We need the plate that joins a slide's box-shaped carriage to the customer's cross slide. Take the plate's centre as datum, x across and y along.

- Cross slide: M8 threads at x = ±92, y = −60, 0, 60 and 120.
- Carriage: two side plates, 18 mm thick and 275 mm long, stand on the other face with their middles at x = ±71. Each has M8 threads in its edge at y = ±40 and ±120. The right one also has two 6 mm pins at y = ±80, standing 6 mm proud.

The left side plate must be free to settle sideways before it is tightened. Nothing may stand out of the mounting face. With the slide fully out, the plate carries a tilting moment of 440 N m toward +y. Keep it within 240 mm of width and 3 kg. It works indoors. 300 a year.

The mounting screws lie outside the side plates, so the plate must be wider than the box. At 210 mm it leaves 13 mm beyond the hole centres. Its length matches the side plates' 275 mm.

I mill it from 16 mm 6061-T6 in two set-ups and anodise it. It weighs about 2.4 kg, where steel would weigh over 7. The box screws come from the mounting face in counterbores 9 mm deep, which hide an 8 mm head and leave 7 mm of plate under it.

The first pin gets a round hole. The second gets a slot 1 mm longer along y, so it squares the plate without fighting the pitch. The left side has only 9 mm clearance holes, which let that side plate float.

If only the two farthest mounting screws held the moment, 198 mm from the tipping edge, each would carry 440 / 0.198 / 2 = 1.1 kN. That is little for an M8.

CAD program (CadQuery, mm):

```python
"""Back plate."""

import cadquery as cq

CLEARANCE = {5: 5.5, 6: 6.6, 8: 9.0}
COUNTERBORE = {5: 10.0, 6: 11.0, 8: 14.0}
EDGE = 0.5  # edge break and lead-in
MOUTH = 0.3  # chamfer at a hole's mouth
REAM_STOCK, REAM_RUNOUT = 0.2, 1.5
DOWEL_D, DOWEL_L, DOWEL_IN = 6, 16, 10  # the longer end is pressed in
DOWEL_HOLE = DOWEL_L - DOWEL_IN + 1
PIN_PLAY = 0.02  # where a pin slips in
DOWEL_SLIP = DOWEL_D + PIN_PLAY
PLATE_T, SIDE_T = 16, 18
CARRIAGE_W, CARRIAGE_L = 160, 275
BACK_W = 210
BACK_CORNER = 4
SIDE_X = (CARRIAGE_W - SIDE_T) / 2
BOX_SCREW_YS = (-120, -40, 40, 120)
BACK_DOWEL_YS = (-80, 80)
BOX_SCREWS = [(side * SIDE_X, y) for side in (-1, 1) for y in BOX_SCREW_YS]
BACK_DOWELS = [(SIDE_X, y) for y in BACK_DOWEL_YS]
BOX_DOWEL_SLOT = 1  # the first dowel places the plate; the second stands in a slot along the side plate and only squares it
M8_SINK = 9
MOUNT_X, MOUNT_YS = 92, (-60, 0, 60, 120)
MOUNT_HOLES = [(side * MOUNT_X, y) for side in (-1, 1) for y in MOUNT_YS]


def top(plate):
    return plate.faces(">Z").workplane(origin=(0, 0, PLATE_T))


def bottom(plate):
    return plate.faces("<Z").workplane(origin=(0, 0, 0))


def dowel_hole_and_slot(plate, hole, slot):
    """The slip fits for a pair of box dowels; the slot runs along y."""
    plate = top(plate).pushPoints([hole]).cskHole(DOWEL_SLIP, DOWEL_SLIP + 2 * MOUTH, 90, DOWEL_HOLE)
    plate = top(plate).pushPoints([hole]).hole(round(DOWEL_SLIP - REAM_STOCK, 1), DOWEL_HOLE + REAM_RUNOUT)
    plate = (
        top(plate)
        .pushPoints([slot])
        .slot2D(BOX_DOWEL_SLOT + DOWEL_SLIP, DOWEL_SLIP, 90)
        .cutBlind(-DOWEL_HOLE)
    )
    x, y = slot
    mouth = cq.selectors.BoxSelector(
        (x - DOWEL_D, y - DOWEL_D, PLATE_T - 0.1), (x + DOWEL_D, y + DOWEL_D, PLATE_T + 0.1)
    )
    return plate.edges(mouth).chamfer(MOUTH)


plate = (
    cq.Workplane("XY")
    .box(BACK_W, CARRIAGE_L, PLATE_T, centered=(True, True, False))
    .edges("|Z")
    .chamfer(BACK_CORNER)
    .faces("<Z or >Z")
    .edges()
    .chamfer(EDGE)
)
plate = top(plate).pushPoints(MOUNT_HOLES).cskHole(CLEARANCE[8], CLEARANCE[8] + 2 * MOUTH, 90)
plate = bottom(plate).pushPoints(BOX_SCREWS).cboreHole(CLEARANCE[8], COUNTERBORE[8], M8_SINK)
plate = dowel_hole_and_slot(plate, *BACK_DOWELS)

result = plate
```
